A camera box on a field slide is aimed by tilting it about a horizontal axis behind its back, and this is the fixed half of that hinge, 50 a year. From the axis, the sole it stands on lies 20 mm below, with two M5 screws coming up through it 7 mm in front and 7 mm behind; the upright box's flat back lies 15 mm in front; and the moving half, a 14 mm thick lug with a 30 mm round face, lies against its side and is clamped by a star knob with an M8 stud 34 mm long over a 1.6 mm washer. The knob pulls with about 1,250 N, the box leans with up to 2.8 N m, and it must come to rest against something solid at 45 degrees down.

The post has two jobs: to be the nut for the knob and to stop the box at 45°. Both fit in one block of 6061, milled from plate and anodised, because the lug rubs on its side.

It is 16 mm wide. The stud reaches 34 - 1.6 - 14 = 18.4 mm, so the M8 thread is engaged over the full width, two diameters, which suits aluminium under a knob that is used often.

The stop is a sloping face at 45°, 15 mm from the axis, exactly as far as the box's back. At full tilt the back lies flat on 13 mm of it and not on an edge. The front is 14 mm from the axis, 1 mm clear of the upright box.

The foot is 28 mm long, with two M5 threads 10 mm deep. Their drilled holes end 3.6 mm below the M8 bore.

CAD program (CadQuery, mm):

```python
"""Tilt post."""

from math import cos, radians, sin
import cadquery as cq

PITCH = {2: 0.4, 3: 0.5, 4: 0.7, 5: 0.8, 6: 1, 8: 1.25}
TAP_DRILL = {2: 1.6, 3: 2.5, 4: 3.3, 5: 4.2, 6: 5, 8: 6.8}
THREAD = {2: 4.6, 3: 7, 4: 10, 5: 10}  # usual depth of a blind thread
TILT = 45
TILT_Z = 20
TILT_R = 15
TILT_POST_X = (-24, -8)
TILT_POST_HALF = 14
TILT_POST_SCREW = 7


def tapped(workplane, points, m, depth=None):
    """Blind threads, drilled three pitches deeper."""
    depth = depth or THREAD[m]
    threads = workplane.pushPoints(points).circle(m / 2).extrude(depth)
    drills = workplane.pushPoints(points).circle(TAP_DRILL[m] / 2).extrude(depth + 3 * PITCH[m])
    return threads.union(drills)


def make_tilt_post():
    """Origin on the hinge's axis."""

    def stop(run):
        """A point of the face that the box's back lies against at full tilt."""
        return run * sin(radians(TILT)) - TILT_R * cos(radians(TILT)), run * cos(radians(TILT)) + TILT_R * sin(radians(TILT))

    post = (
        cq.Workplane("YZ", origin=(TILT_POST_X[0], 0, 0))
        .polyline([(-TILT_POST_HALF, -TILT_Z), (TILT_POST_HALF, -TILT_Z), (TILT_POST_HALF, 10), stop(17), stop(4), (-TILT_POST_HALF, 2)])
        .close()
        .moveTo(0, 0)
        .circle(8 / 2)
        .extrude(TILT_POST_X[1] - TILT_POST_X[0])
    )
    bottom = cq.Workplane("XY", origin=(sum(TILT_POST_X) / 2, 0, -TILT_Z))
    return post.cut(tapped(bottom, [(0, y) for y in (-TILT_POST_SCREW, TILT_POST_SCREW)], 5))


result = make_tilt_post()
```
